- Job: the one structural frame of a 650 g guarded quadcopter. Motors hang below it; the battery lies on top.
- Datum: centre of the underside, nose toward −y, mm.
- Motors at (±62.5, ±47.5): four M3 screws on a 16 mm circle, leads leaving toward the centre between two screws. Propellers are 90 mm across.
- Guard posts, M2: (±111.3, 0), (±111.3, ±47.5), (±62.5, ±96.3), (±16.4, ±63.4).
- M2 screws from above: boards, 30.5 square at the centre; transmitter, 20 square at y = 34; aerial holder at (±6.5, −33).
- XT60 socket at y = 53: body 16 × 8.4, screws 21 apart.
- Lead grommet at y = −42, for a 9 mm hole in a 3 mm panel.
- Battery: 37.5 wide, y = −33 to 37, its strap wrapped round the frame.
- Loads: 3.5 N up at each motor; 10 g landings on the side posts.
- It must meet walls before the propellers do, and fit a 260 × 220 case.
- 400 a year.

The grommet asks for 3 mm, and that also suits the loads. I rout the plate from 7075-T6 sheet, which yields at nearly twice the stress of 6061, and anodise it black.

A 5 mm rim runs just outside the propeller tips. Its outer radius of 51.3 mm puts metal 6.3 mm beyond the tips, and the whole plate measures 228 × 198 mm. Diagonal arms 8 mm wide carry the motors. At 3.5 N on a 43 mm lever one arm sees about 12.5 MPa. Landing is harder: 10 g on 650 g is 64 N, or 16 N at each of the four corner posts. On the 83 mm from post to waist that makes about 110 MPa if the arms carry it alone, and twice that if one side lands first, against a yield near 500 MPa. So the windows between arms and spokes can be large. Their corners are rounded at 3 mm or more against cracks.

The ten screws for boards, transmitter and aerial holder are countersunk, so the pack's pads lie on a flat deck. At 1.15 mm deep, they leave 1.85 mm of metal. Beside the socket's opening, though, countersinks would leave only 0.05 mm at the surface, a feather edge that chips. The socket's two screws therefore get plain 2.2 mm holes for M2 × 6 pan heads, which lie clear of the pack and leave 1.2 mm. The spine has more windows, to save mass. The strap passes through the side openings round a 57 mm waist. Slots join the screw holes of each motor pad.

The model, in build123d:

```python
"""Main plate."""

import math
from build123d import *

ROTOR_X, ROTOR_Y = 62.5, 47.5
PLATE_T = 3
SIDES = (-1, 1)
CORNERS = [(-1, -1), (1, -1), (1, 1), (-1, 1)]  # rotors 1 to 4: front right, front left, rear left, rear right
ROTORS = [(sx * ROTOR_X, sy * ROTOR_Y) for sx, sy in CORNERS]
M2_CLEAR = 2.2
M3_CLEAR = 3.2
SINK_D = 4.5
RING_R, RING_W = 48.8, 5
SPOKE_W, SPOKE_ANGLE, ARM_W = 6, 19, 8
ARM_ANGLE = math.degrees(math.atan2(ROTOR_Y, ROTOR_X))
PAD_R, PAD_RELIEF_D, PAD_SLOT_W = 12, 4.6, 1.8
MOTOR_PCD = 16
SPINE_HALF, WAIST_HALF, NOSE_Y = 23.5, 28.5, 64
WINDOW_R, CROTCH_R, CORNER_R = 4, 4.6, 3
SIDE_HOLE, SIDE_HOLE_AT = (7, 8.6, 2), (22, 18.6)
LEAD_Y = -42
LEAD_HOLE = 9
SPINE_WINDOWS = [(0, 0, 39, 22.5), (0, -24.5, 37, 9), (0, -56, 27, 7), (14, -43.5, 11, 14), (16.3, 39.5, 6.2, 27)]  # x, y, width, length
BODY_POST = (ROTOR_X - RING_R * math.cos(math.radians(SPOKE_ANGLE)), ROTOR_Y + RING_R * math.sin(math.radians(SPOKE_ANGLE)))
RAIL_X = ROTOR_X + RING_R
SIDE_POSTS = [(RAIL_X, 0)] + [(x, s * y) for s in SIDES for x, y in ((RAIL_X, ROTOR_Y), (ROTOR_X, ROTOR_Y + RING_R), BODY_POST)]
POSTS = [(s * x, y) for s in SIDES for x, y in SIDE_POSTS]
SOCKET_Y = 53
SOCKET_BODY = (16, 8.4)
SOCKET_SCREWS = 21
STACK = 30.5  # the standard 30.5 mm board pattern
STACK_HOLES = [(sx * STACK / 2, sy * STACK / 2) for sx, sy in CORNERS]
VIDEO_Y = 34
VIDEO_HOLES = 20
HOLDER_Y = -33
HOLDER_SCREWS = 13


def polar(r, angle, about=(0, 0)):
    return about[0] + r * math.cos(math.radians(angle)), about[1] + r * math.sin(math.radians(angle))


def corners_of(sketch):
    """The vertices of a sketch at which the outline really turns."""
    turning = []
    for vertex in sketch.vertices():
        ways = [e.tangent_at(t) for e in sketch.edges() for t in (0, 1) if (e.position_at(t) - Vector(vertex)).length < 1e-5]
        if abs(ways[0].dot(ways[1])) < 0.995:
            turning.append(vertex)
    return turning


def pad_holes(sx, sy):
    """The four motor screws; the leads leave between two of them, along the arm."""
    return [(sx * x, sy * y) for x, y in (polar(MOTOR_PCD / 2, ARM_ANGLE + 45 + 90 * k, (ROTOR_X, ROTOR_Y)) for k in range(4))]


MOTOR_SCREWS = [p for corner in CORNERS for p in pad_holes(*corner)]
HOLDER_HOLES = [(s * HOLDER_SCREWS / 2, HOLDER_Y) for s in SIDES]
SOCKET_HOLES = [(s * SOCKET_SCREWS / 2, SOCKET_Y) for s in SIDES]
VIDEO_SCREWS = [(sx * VIDEO_HOLES / 2, VIDEO_Y + sy * VIDEO_HOLES / 2) for sx, sy in CORNERS]
SUNK_HOLES = STACK_HOLES + VIDEO_SCREWS + HOLDER_HOLES
PLATE_M2_HOLES = POSTS + SUNK_HOLES + SOCKET_HOLES  # the socket's screws have pan heads: a countersink would leave a feather edge at its opening


def plate_outline(grow=0):
    with BuildSketch() as outline:
        with Locations(*ROTORS):
            Circle(RING_R + RING_W / 2 + grow)
        Rectangle(2 * (RAIL_X + RING_W / 2 + grow), 2 * ROTOR_Y)
        Rectangle(2 * ROTOR_X, 2 * (NOSE_Y + grow))
        fillet(corners_of(outline), CORNER_R)
    return outline.sketch


def plate_windows():
    """The five openings on one side of the spine."""
    inner = RING_R - RING_W / 2
    with BuildSketch() as struts:
        for s in SIDES:
            with Locations((ROTOR_X, s * ROTOR_Y)):
                Rectangle(2 * (RING_R + RING_W), SPOKE_W, rotation=-s * SPOKE_ANGLE)
            Rectangle(math.hypot(ROTOR_X, ROTOR_Y), ARM_W, rotation=s * ARM_ANGLE, align=(Align.MIN, Align.CENTER))
    with BuildSketch() as room:
        with Locations(*[(ROTOR_X, s * ROTOR_Y) for s in SIDES]):
            Circle(inner)
        Rectangle(ROTOR_X + inner, 2 * ROTOR_Y, align=(Align.MIN, Align.CENTER))
        add(struts.sketch, mode=Mode.SUBTRACT)
        Rectangle(2 * SPINE_HALF, 2 * ROTOR_Y + 2 * RING_R * math.sin(math.radians(SPOKE_ANGLE)) - SPOKE_W, mode=Mode.SUBTRACT)
        Rectangle(2 * WAIST_HALF, 2 * WAIST_HALF * ROTOR_Y / ROTOR_X, mode=Mode.SUBTRACT)
    openings = room.faces().sort_by(SortBy.AREA)[-5:]
    with BuildSketch() as large:
        add(openings[2:])
        with Locations(*ROTORS):
            Circle(PAD_R, mode=Mode.SUBTRACT)
        fillet(corners_of(large), WINDOW_R)
    with BuildSketch() as small:
        add(openings[:2])
        fillet(small.vertices().group_by(Axis.X)[-1], CROTCH_R)
        fillet(corners_of(small), CORNER_R)
    return large.sketch + small.sketch


windows = plate_windows()
outline = plate_outline()
with BuildPart() as plate:
    with BuildSketch():
        add(outline)
        add(windows, mode=Mode.SUBTRACT)
        add(windows, rotation=180, mode=Mode.SUBTRACT)
        for (sx, sy), centre in zip(CORNERS, ROTORS):
            with Locations(centre):
                Circle(PAD_RELIEF_D / 2, mode=Mode.SUBTRACT)
                for turn in (45, 135):
                    Rectangle(MOTOR_PCD, PAD_SLOT_W, rotation=sx * sy * ARM_ANGLE + turn, mode=Mode.SUBTRACT)
        with Locations(*[(s * SIDE_HOLE_AT[0], SIDE_HOLE_AT[1]) for s in SIDES]):
            RectangleRounded(*SIDE_HOLE, mode=Mode.SUBTRACT)
        for x, y, width, length in SPINE_WINDOWS:
            with Locations((0, y)), GridLocations(2 * x, 0, 2 if x else 1, 1):
                RectangleRounded(width, length, CORNER_R, mode=Mode.SUBTRACT)
        with Locations((0, LEAD_Y)):
            Circle(LEAD_HOLE / 2, mode=Mode.SUBTRACT)
        with Locations((0, SOCKET_Y)):
            RectangleRounded(SOCKET_BODY[0] + 0.4, SOCKET_BODY[1] + 0.4, 1.7, mode=Mode.SUBTRACT)
        with Locations(*MOTOR_SCREWS):
            Circle(M3_CLEAR / 2, mode=Mode.SUBTRACT)
        with Locations(*PLATE_M2_HOLES):
            Circle(M2_CLEAR / 2, mode=Mode.SUBTRACT)
    extrude(amount=PLATE_T)
    with Locations(*[(x, y, PLATE_T) for x, y in SUNK_HOLES]):  # heads lie flush under the pack
        CounterSinkHole(M2_CLEAR / 2, SINK_D / 2, PLATE_T, 90)

result = plate.part
```
